A mower's front wheel hangs on an arm that swings 45 degrees either way about the drive shaft when the cutting height is set. We need the bearing between shaft, arm and chassis plate. Measure outward from the plate's inner face. The plate fills 0 to 3 mm and has a 20.2 mm hole. Washers of 28 mm outside diameter fill 3 to 6 mm, the arm 6 to 14 mm with a reamed 20 mm bore, and a height lever 14 to 15.5 mm with a 20.2 mm bore. All of these must be kept from sliding off. A pinion's hub begins at 25.3 mm. The 12.69 mm steel shaft turns inside at about 450 rpm. The wheel presses with 100 N, or 300 N on a bump, 61 mm out, and its ring gear must not tilt on the pinion. Nobody will oil it. Each mower has two, so 200,000 a year.

The shaft turns whenever the mower drives itself and gets no oil, so I choose sintered bronze, pressed as a flanged sleeve and then sized. The bore is 12.75 mm, which leaves the shaft 0.06 mm.

Tilt decides the rest. A bump gives 300 N x 51 mm = 15 N m at the arm's middle. The sleeve is 28 mm long with its flange, so the shaft steadies it over that whole length. Its outside is 19.96 mm in the reamed 20 mm arm. That 0.04 mm over the arm's 8 mm width allows about 0.3 degrees.

The flange, 30 mm across and 3 mm thick, bears on the plate's inner face. Outboard of the lever I turn a groove, 1.3 mm wide and 19 mm at its floor, for a 20 mm circlip that keeps the stack on. The sleeve ends 0.3 mm short of the pinion's hub, and a 0.5 mm chamfer leads the arm on.

CAD program (CadQuery, mm):

```python
"""Bearing support."""

import cadquery as cq

SIDE = 200
OUTPUT_D = 12.7
OUTPUT_BORE = OUTPUT_D + 0.05
PINION_HUB = 225.3
PLATE_T = 3
ARM_GAP = 3
ARM_T = 8
LEVER_T = 1.5
ARM_Y = SIDE + PLATE_T + ARM_GAP
LEVER_Y = ARM_Y + ARM_T
SUPPORT_D, SUPPORT_END, CLIP_Y = 20, PINION_HUB - 0.3, LEVER_Y + LEVER_T + 0.15  # the output shaft's bush is the front arm's pivot
SUPPORT_FIT = 0.04
SUPPORT_LEAD = 0.5
SUPPORT_FLANGE = 3
GROOVE_AT = CLIP_Y - SIDE - 0.05
CLIP_GROOVE = 1.3

r, flange, root, groove = (SUPPORT_D - SUPPORT_FIT) / 2, SUPPORT_D / 2 + 5, SUPPORT_D / 2 - 0.5, GROOVE_AT
support = (
    cq.Workplane("XZ")
    .polyline([
        (0, -SUPPORT_FLANGE),
        (flange, -SUPPORT_FLANGE),
        (flange, 0),
        (r, 0),
        (r, groove),
        (root, groove),
        (root, groove + CLIP_GROOVE),
        (r, groove + CLIP_GROOVE),
        (r, SUPPORT_END - SIDE),
        (0, SUPPORT_END - SIDE),
    ])
    .close()
    .revolve(360, (0, 0, 0), (0, 1, 0))
    .faces(">Z").edges().chamfer(SUPPORT_LEAD)
    .faces(">Z").workplane().hole(OUTPUT_BORE)
)

result = support
```
